Two battery packs are strapped side by side on a drone's flat hatch. They must not creep or chafe as it tilts and vibrates. Design the layer between one pack and the hatch; 600 a year.

Datum is the hatch's centre, x across. A pack weighs 1.95 kg and is 68 mm wide and 190 mm long, centred at x = 36.5. Its edges are rounded by 6 mm, so 56 x 178 mm of its underside is flat. Two straps come up through slots on both sides of it. The slots end at x = 2.8 on the inner side and begin at x = 69.5 on the outer.

Packs are slid in lengthwise under loose straps many times a day, often with wet hands. The layer should add less than 3 mm of height.

The straps press the pack down, and the pad turns that pressure into grip. EPDM rubber does this well, and stands up to sun, rain and spray outdoors.

It is 1.5 mm thick, enough to take up small unevenness in a pack's wrap while adding little height. Even squeezed by a tenth it gives only 0.15 mm, so it can't even out a swollen pack. A lithium polymer pack that has swollen is a fire risk: it is taken out of use, not strapped down.

The pad measures 52 x 150 mm. It stays inside the flat part of the pack's underside, 2 mm in at each side and 14 mm at each end. A pack sliding in lengthwise meets the pad's end with its rounded leading edge, so its nose is lifted over the 1.5 mm step rather than pushed against the rubber. The pad also ends about 7 mm short of the strap slots on both sides, so the webbing does not rub on it.

With a plain outline it is cut from sheet on a steel-rule die and stuck to the hatch. Corners of 5 mm radius resist peeling when packs are slid across.

The model, in FreeCAD:

```python
"""Grip pad, drawn from the middle of its underside, which lies on the hatch at x = 36.5."""

import FreeCAD as App
import Part
from FreeCAD import Vector

BATTERY = (68, 190, 70)
GRIP_T = 1.5

size = (BATTERY[0] - 16, BATTERY[1] - 40, GRIP_T)
radius = 5

pad = Part.makeBox(size[0], size[1], size[2], Vector(-size[0] / 2, -size[1] / 2, 0))
corners = [
    e for e in pad.Edges
    if e.BoundBox.ZLength > size[2] / 2
]
result = pad.makeFillet(radius, corners)

Part.show(result)
```
